Three belts lower a wafer pod from a ceiling vehicle. One shaft carries their reels and turns them together. Positions are along its axis from the middle belt, positive toward the gear.

- Reels: belts at −92, 0 and 92; 20 mm bores. Each reel takes a key 6 mm wide and 20 mm long, centred 8 mm past its belt, and all three keys must line up.
- Slip ring: 20 mm bore, from 36 to 68.
- Two ball bearings 15 × 32 × 9, inner faces at ±114. Their outer rings slide in the housing.
- Gear: 15 mm bore, 5 mm keyway, from 127 to 145. A guard closes the space at 147.
- Reels and slip ring are pushed on from the gear end.
- A snagged pod: 40 N m from the gear, 458 N in the middle belt and 406 N in each outer one. Normal speed is up to 245 rpm.
- Clean room air; 300 shafts a year.

Reels and slip ring go on from one end, which gives the shaft its shape: a 20 mm body, 228 mm long, between 15 mm ends. They pass over the thin end, and the steps locate the bearings. It is turned from stainless steel 303, which needs no coating that could shed particles.

The weakest place is the gear's keyway. It is 3 mm deep, so I count on a 12 mm core: 40,000 / (π × 12³ / 16) = 118 MPa of shear, under the 140 MPa or so at which annealed 303 yields.

In the middle, one belt alone would bend the shaft with 458 × 237 / 4 = 27 N m. On the 16.5 mm left by the reel's keyway that is 62 MPa.

The bearing seats are 15.01 mm, a light press, because the inner rings turn under a load of fixed direction. The gear's seat is 14.99 mm, so bearing and gear slide over it. All keyways face the same way and keep the reels in step.

The model, in build123d:

```python
"""Drum shaft. Its keyways face +x."""

from build123d import *

BEARING = {"626": (6, 19, 6), "F688": (8, 16, 5), "6001": (12, 28, 8), "6002": (15, 32, 9), "6004": (20, 42, 12), "6200": (10, 30, 9)}
JOURNAL_PRESS = 0.01
JOURNAL_SLIP = 0.01
MINIATURE_PRESS = 0.005  # a pressed ring of a bearing under 10 bore
GEAR_W = 10
HOIST_T = 10
HOIST_Y = 115
DRUM_SHAFT_D = 20
BELTS = [(-135, 0), (68, -92), (68, 92)]  # the second figure is the belt's z along the shaft; the first isn't used here
GEAR_HUB = 8
GEAR_Y = HOIST_Y + HOIST_T + 2
UP = (0, 0, 1)
FAR = (0, 1, 0)
RIGHT = (1, 0, 0)
CENTRE = [(0, 0)]
CUT = Mode.SUBTRACT


def outline(points):
    """A sketch through corners (x, y) or (x, y, radius)."""
    with BuildSketch() as sketch:
        Polygon(*[p[:2] for p in points], align=None)
        for x, y, *radius in points:
            if radius:
                fillet(sketch.vertices().sort_by_distance((x, y, 0))[0], radius[0])
    return sketch.sketch


def push(sketch, span, axis="Z", mode=Mode.ADD):
    """Extrudes a sketch over a span. Its coordinates are y, z along X; x, z along Y; x, y along Z."""
    start, end = sorted(span)
    plane, way = {"X": (Plane.YZ.offset(start), RIGHT), "Y": (Plane.XZ.offset(-start), FAR), "Z": (Plane.XY.offset(start), UP)}[axis]
    extrude(plane * sketch, end - start, dir=way, mode=mode)


def slots(length, width, span, at=CENTRE, axis="Z", angle=0, mode=CUT):
    with BuildSketch() as sketch:
        with Locations(*at):
            SlotOverall(length, width, rotation=angle)
    push(sketch.sketch, span, axis, mode)


def turned(profile, mode=Mode.ADD):
    """Revolves corners (radius, z) about z."""
    revolve(Plane.XZ * outline(profile), Axis.Z, mode=mode)


def stepped(start, *steps, lead=0.4):
    """A shaft along z from start, in steps (diameter, up to z), with a lead-in at both ends."""
    profile, z = [], start
    for diameter, end in steps:
        profile += [(diameter / 2, z), (diameter / 2, end)]
        z = end
    first, last = profile[0][0], profile[-1][0]
    turned([(0, start), (first - lead, start), (first, start + lead), *profile[1:-1], (last, z - lead), (last - lead, z), (0, z)])


def journal(number):
    bore = BEARING[number][0]
    return bore + (JOURNAL_PRESS if bore >= 10 else MINIATURE_PRESS)


def rims(part, diameter):
    """The round edges of about this diameter, from the lowest up."""
    return part.edges().filter_by(GeomType.CIRCLE).filter_by(lambda edge: abs(2 * edge.radius - diameter) < 0.1).sort_by(Axis.Z)


(bore, _, width), shoulder = BEARING["6002"], HOIST_Y - 1
with BuildPart() as part:
    stepped(-HOIST_Y - HOIST_T, (journal("6002"), -shoulder), (DRUM_SHAFT_D - 0.02, shoulder), (journal("6002"), shoulder + width + 1),
            (bore - JOURNAL_SLIP, GEAR_Y + GEAR_W + GEAR_HUB))
    chamfer(rims(part, DRUM_SHAFT_D), 0.5)
    slots(20, 6, (DRUM_SHAFT_D / 2 - 3.5, DRUM_SHAFT_D), [(0, y + 8) for _, y in BELTS], "X", 90)
    slots(14, 5, (bore / 2 - 3, bore), [(0, GEAR_Y + 9.5)], "X", 90)

result = part.part
```
